- Job: pass the levelling motion of a robot arm round its elbow, from one rod to the next, so that the wrist stays level.
- Datum: elbow axis; x rearward, z up.
- It swings on a 5 mm elbow pin, on two flanged bearings 5 x 10 x 4 mm with flanges 11.6 mm wide and 0.8 mm thick. Sleeves clamp their inner rings from both sides, 8 mm apart over the outer ends.
- Rod pins at 40 mm radius, at 42° and 105° from +x. Each has a 5.03 mm seat for 4 mm of thickness and a head of 7 x 1 mm.
- Both rods run on the far side, 1 mm off this part. They pull or push with up to 20 N.
- Play here tilts the load.
- Indoor use, 300 a year.

Two bearings side by side keep the lever from rocking on the elbow pin, and together they are 8 mm wide. The plate is therefore 8 mm thick.

The sleeves clamp the inner rings, so the bearings must butt against each other whatever the plate's true thickness. One flange sits in a recess 0.8 mm deep and locates the pair. The other recess is 1.3 mm deep, so its flange lies 0.5 mm free.

The shape is laser-cut from 6061-T6. All three bores are then reamed in one clamping, because the 40 mm radii and the angle between them set how level the wrist stays.

The pins need only 4 mm of seat. Their heads go into pockets 7.5 mm wide and 4 mm deep on the near side, so they don't stand out. Bosses of 8 mm radius round the pins and 9 mm round the elbow are joined by straight edges into one solid triangle. At 20 N, stiffness is no concern.

The model, in CadQuery:

```python
"""Bell crank. The origin is on the elbow axis, x points rearward and y up; z = 0 is the far face, and the near face is on top."""

import math
import cadquery as cq


def polar(radius, angle, centre=(0, 0)):
    return (centre[0] + radius * math.cos(math.radians(angle)), centre[1] + radius * math.sin(math.radians(angle)))


LEVER = 40                      # from the elbow axis to each rod pin
LOWER_LEVEL_ANGLE = 42
UPPER_LEVEL_ANGLE = 105
PLATE = 4
THICK_PLATE = 8
LEAD_IN = 0.3
RING_PRESS = 0.01               # on a bearing's outer ring: a light fit, so flanges and shoulders hold it along the axis
PIVOT_BEARING = (5, 10, 4, 7, 11.6)         # MF105ZZ
BEARING_FLANGE = 0.8
FLANGE_ROOM = 0.6
FREE_FLANGE = 1.3               # one flange in the bell crank lies free, so that its bearings butt whatever the plate's thickness
BOSS = 8                        # radius round a rod's pin
PIN = 5
PIN_POCKET = 7.5
BELL_PINS = [polar(LEVER, LOWER_LEVEL_ANGLE), polar(LEVER, UPPER_LEVEL_ANGLE)]


def outline(arcs):
    """A closed wire of arcs (x, y, radius) and their common tangents, anticlockwise."""
    runs = []
    for (ax, ay, ar), (bx, by, br) in zip(arcs, arcs[1:] + arcs[:1]):
        way = math.atan2(by - ay, bx - ax) - math.asin((br - ar) / math.hypot(bx - ax, by - ay))
        out = (math.sin(way), -math.cos(way))
        runs.append(((ax + out[0] * ar, ay + out[1] * ar), (bx + out[0] * br, by + out[1] * br)))
    wire = cq.Workplane("XY").moveTo(*runs[0][0])
    for (_, end), (after, _) in zip(runs, runs[1:] + runs[:1]):
        wire = wire.lineTo(*end).tangentArcPoint(after, relative=False)
    return wire.close()


def cutter(points):
    """A round piece, from the (radius, z) points of its half section."""
    return cq.Workplane("XZ").polyline(points).close().revolve(360, (0, 0, 0), (0, 1, 0))


def flange_room(bearing, recess):
    """A deeper recess is wider, to let the chamfer mill in."""
    return bearing[4] + FLANGE_ROOM + 2 * (recess - BEARING_FLANGE)


def bearing_seat(bearing, depth, recess=BEARING_FLANGE):
    """The seat of a flanged bearing that lies flush with z = 0."""
    r, room = (bearing[1] - RING_PRESS) / 2, flange_room(bearing, recess) / 2
    return cutter([(0, 0), (room, 0), (room, -recess), (r + LEAD_IN, -recess), (r, -recess - LEAD_IN), (r, -depth), (0, -depth)])


crank = (
    outline([(0, 0, BOSS + 1), *[(*p, BOSS) for p in BELL_PINS]])
    .extrude(THICK_PLATE)
    .cut(bearing_seat(PIVOT_BEARING, THICK_PLATE, FREE_FLANGE).translate((0, 0, THICK_PLATE)))
    .cut(bearing_seat(PIVOT_BEARING, THICK_PLATE).rotate((0, 0, 0), (1, 0, 0), 180))
    .faces(">Z")
    .workplane(origin=(0, 0, THICK_PLATE))
    .pushPoints(BELL_PINS)
    .cboreHole(PIN, PIN_POCKET, THICK_PLATE - PLATE)
)

result = crank
```
